In a robot's wrist, this housing tilts ±120° in a fork and carries the last reducer.

Origin: where tilt axis x meets tool axis z.
- Fork: cheeks at x = ±42.5. Behind is a V-shaped bridge, its ridge at z = −57, falling to −84 at y = ±46.
- Drive side: a reducer output, 75.9 mm rim, seats at x = 37.5. Round it the reducer's fixed case, 89.9 mm across, ends at x = 40.5. The output has twelve M4 threads on a 57 mm circle, from y, and a 4 mm dowel at y 30.9, z −8.3. A driver reaches the screws only from −x.
- Other side: a 35 × 47 × 7 bearing from x = −25.5 to −32.5, then a 7 mm lip seal.
- Tool side: a reducer body, 73.9 mm across and 25.5 deep, its 95 mm flange seated at z = 85; twelve M3 screws on 84 mm, the first 15° from x.
- Two greased mitre gears, 32 mm across, mesh at the origin.
- Gauge pins set both joints' zero: one of 8 mm through the −x cheek at y 0, z 43, and one of 4 mm from +y at x 0, z 79.
- Torque about x: 41 Nm lasting, 137 Nm peak. 300 a year.

Gears meet inside, so the part is a hollow cross with three machined mouths. I cast it in A356 with a core along each axis. Sand casting suits 300 a year, and aluminium keeps the wrist light.

The side faces are milled to x = ±39.5, which leaves 3 mm to each cheek and 1 mm to the drive reducer's fixed case. Behind the tilt axis the body keeps to a 41 mm radius, so it turns past the bridge, whose ridge is 57 mm from that axis. At full tilt the 95 mm mouth on the tool side clears the bridge's flank by 2 mm.

Screws for the drive side can only come from the far side. Twelve 7.5 mm counterbores therefore run right through the housing and leave a 10.5 mm wall under the heads. At peak torque each screw position carries 137 / 0.0285 / 12 = 400 N. Some counterbores open into the gear room and are plugged.

A bore of 47 mm takes bearing and seal one behind the other. The tool-side seat is 74 mm and 1 mm deeper than the reducer. Two M10 ports, on opposite sides, let grease in and air out. Reamed holes take the gauge pins.

The model, in CadQuery:

```python
"""Tilting housing."""

import math
import cadquery as cq

FLANGE = 120
GAUGE_D = 8
SMALL_GAUGE_D = 4
LEAD_IN = 0.8
TIGHT = 0.01

# the reducer that tilts this housing
WAVE_25_OUT_D = 76
WAVE_25_OUT_PCD = 57
WAVE_25_OUT_N = 12
WAVE_25_PIN = 4

# the last reducer, which this housing carries
WAVE_20_PCD = 84
WAVE_20_N = 12
WAVE_20_BODY = 74
WAVE_20_DEPTH = 25.5
WAVE_20_OUT_Z = 19

TILT_X = 37.5
SEAT6 = FLANGE - 16 - WAVE_20_OUT_Z
TILT_SEAT = TILT_X - 10.5
TILT_FACE = TILT_X + 2
GAUGE5 = (0, 43)

# Cast body: a band round the tilt axis and the gauge boss, and an upright neck
R, r = 41, 9
lean = math.acos((R - r) / GAUGE5[1])
s, c = math.sin(lean), math.cos(lean)
barrel = (
    cq.Workplane("YZ")
    .moveTo(R * s, R * c)
    .lineTo(r * s, GAUGE5[1] + r * c)
    .threePointArc((0, GAUGE5[1] + r), (-r * s, GAUGE5[1] + r * c))
    .lineTo(-R * s, R * c)
    .threePointArc((0, -R), (R * s, R * c))
    .close()
    .extrude(TILT_X + 5, both=True)
)

neck_profile = (
    cq.Sketch()
    .polygon([(0, 0), (33, 0), (35, 42), (41, 53), (41, 66), (47.5, 73), (47.5, SEAT6), (0, SEAT6), (0, 0)])
    .vertices(cq.selectors.BoxSelector((34, 41, -1), (42, 54, 1)))
    .fillet(10)
    .reset()
    .vertices(cq.selectors.NearestToPointSelector((41, 66, 0)))
    .fillet(3)
    .reset()
    .vertices(cq.selectors.NearestToPointSelector((47.5, 73, 0)))
    .fillet(2)
    .reset()
)
neck = cq.Workplane("XZ").placeSketch(neck_profile).revolve(360, (0, 0, 0), (0, 1, 0))
housing = barrel.union(neck)

# Core
housing = housing.cut(cq.Workplane("YZ").circle(21).extrude(70, both=True))
housing = housing.cut(
    cq.Workplane("XZ")
    .polyline([(0, 0), (20, 0), (22, SEAT6 - 24), (0, SEAT6 - 24)])
    .close()
    .revolve(360, (0, 0, 0), (0, 1, 0))
)

# Machined side faces
for x in (TILT_FACE + 2.5, -TILT_FACE - 2.5):
    housing = housing.cut(cq.Workplane("XY").box(5, 90, 113).translate((x, 0, 11.5)))

# Seat of the last reducer
housing = housing.cut(
    cq.Workplane("XY", origin=(0, 0, SEAT6)).circle(WAVE_20_BODY / 2).extrude(-WAVE_20_DEPTH - 1)
)
housing = housing.faces(">Z").edges(cq.selectors.RadiusNthSelector(0)).chamfer(LEAD_IN)

# Seats on the tilt axis
housing = housing.cut(
    cq.Workplane("YZ", origin=(TILT_FACE, 0, 0)).circle(WAVE_25_OUT_D / 2).extrude(-2)
)
housing = housing.edges(cq.selectors.NearestToPointSelector((TILT_FACE, 0, 0))).chamfer(0.5)
housing = housing.cut(
    cq.Workplane("YZ", origin=(-TILT_FACE, 0, 0)).circle((47 - TIGHT) / 2).extrude(14)
)
housing = housing.edges(cq.selectors.NearestToPointSelector((-TILT_FACE, 0, 0))).chamfer(0.5)

# Tapped holes for the last reducer
housing = housing.cut(
    cq.Workplane("XY", origin=(0, 0, SEAT6))
    .polarArray(WAVE_20_PCD / 2, 180 / WAVE_20_N, 360, WAVE_20_N)
    .circle(3 / 2)
    .extrude(-7)
)

# Tilt bolts, with their heads sunk from the far side
housing = housing.cut(
    cq.Workplane("YZ", origin=(-TILT_FACE, 0, 0))
    .polarArray(WAVE_25_OUT_PCD / 2, 0, 360, WAVE_25_OUT_N)
    .circle(7.5 / 2)
    .extrude(TILT_SEAT + TILT_FACE)
)
housing = housing.cut(
    cq.Workplane("YZ", origin=(TILT_SEAT, 0, 0))
    .polarArray(WAVE_25_OUT_PCD / 2, 0, 360, WAVE_25_OUT_N)
    .circle(4.5 / 2)
    .extrude(TILT_X - TILT_SEAT)
)

# Dowel hole for the reducer's output
housing = housing.cut(
    cq.Workplane("YZ", origin=(TILT_X, 0, 0))
    .polarArray(32, -15, 360, 1)
    .circle(WAVE_25_PIN / 2)
    .extrude(-(1.5 * WAVE_25_PIN + 1))
)

# Gauge hole
housing = housing.cut(
    cq.Workplane("YZ", origin=(-TILT_FACE, 0, 0))
    .pushPoints([GAUGE5])
    .circle(GAUGE_D / 2)
    .extrude(11)
)

# Tapped ports with flat spot faces
for side in (1, -1):
    housing = housing.cut(
        cq.Workplane("XZ", origin=(0, -side * 20, 44)).circle(10 / 2).extrude(side * 14)
    )
    housing = housing.cut(
        cq.Workplane("XZ", origin=(0, -side * 34, 44)).circle(14 / 2).extrude(side * 8)
    )

# Small gauge hole in the rim
housing = housing.cut(
    cq.Workplane("XZ", origin=(0, 42.5, SEAT6 - 6)).circle(SMALL_GAUGE_D / 2).extrude(-5)
)

result = housing
```
